When a drone's arm is open, a 3 mm thick tab on it lies against a flat face, and this part clamps it there; once its nut is slack it must still hold the arm until someone deliberately lifts it and turns it a quarter. It sits on an M5 stud standing out of the face: the tab begins 7.5 mm to one side, and a pocket of 3.8 by 7.8 mm with fully round ends, 1.5 deep, is centred 5.25 mm to the other. A hand nut 13 mm across pulls with about 1 kN; its underside has a recess 9.5 mm wide and 5.5 deep for a coil spring of 7.8 mm bore, and 400 parts are needed a year.

This is a strap clamp: heel in the pocket, nut in the middle, nose on the tab. The nose reaches 13 mm from the stud, so 1 kN at the nut gives at least 1,000 × 5.25/18.25 = 290 N on the tab. Beside the 5.1 mm bore, the 4 mm strap alone then sees about 160 MPa, so I choose 7075.

The heel is 3.5 by 7.5 mm and stands on the pocket's floor with 0.15 mm of play round it. It can't turn until it is lifted more than 1.5 mm, and the spring keeps pushing it down, so a slack nut doesn't free the arm.

The strap is 14 mm wide for a reason: turned a quarter, its edge is 7 mm from the stud and the tab begins at 7.5, so the arm swings free. A 7.4 mm collar, 5 mm high, guides the spring inside the nut and gives the bore length on the stud. Under the strap a hub fills the space beside the tab and ends 0.5 mm off the face.

The part in CadQuery (millimetres):

```python
"""Lock dog. A strap clamp: its heel bears in the face's pocket, its nose on the tab."""

import cadquery as cq

TAB_T = 3
DOG_R, DOG_REACH, DOG_T, DOG_CORNER, DOG_BORE, DOG_HUB = 7, 13, 4, 3, 5.1, 2.5
DOG_SLEEVE = (7.4, 5)  # guides the dog on its stud, and the spring
HEEL = (3.5, 7.5)
HEEL_DEPTH = 1.5

HEEL_X = HEEL[0] / 2 - DOG_R

under = cq.Workplane("XY", origin=(0, 0, TAB_T))
strap = (
    under.moveTo((DOG_REACH - DOG_R) / 2, 0)
    .rect(DOG_REACH + DOG_R, 2 * DOG_R)
    .extrude(DOG_T)
    .edges("|Z")
    .fillet(DOG_CORNER)
)

r, corner = HEEL[1] / 2, HEEL[0] / 2
hub = (
    under.moveTo(0, -r)
    .threePointArc((r, 0), (0, r))
    .lineTo(HEEL_X, r)
    .tangentArcPoint((-DOG_R, r - corner), relative=False)
    .lineTo(-DOG_R, corner - r)
    .tangentArcPoint((HEEL_X, -r), relative=False)
    .close()
    .extrude(-DOG_HUB)
)
heel = under.moveTo(HEEL_X, 0).slot2D(HEEL[1], HEEL[0], 90).extrude(-TAB_T - HEEL_DEPTH)
sleeve = under.workplane(offset=DOG_T).circle(DOG_SLEEVE[0] / 2).extrude(DOG_SLEEVE[1])
bore = (
    under.workplane(offset=-DOG_HUB)
    .circle(DOG_BORE / 2)
    .extrude(DOG_HUB + DOG_T + DOG_SLEEVE[1])
)

result = strap.union(hub).union(heel).union(sleeve).cut(bore)
```
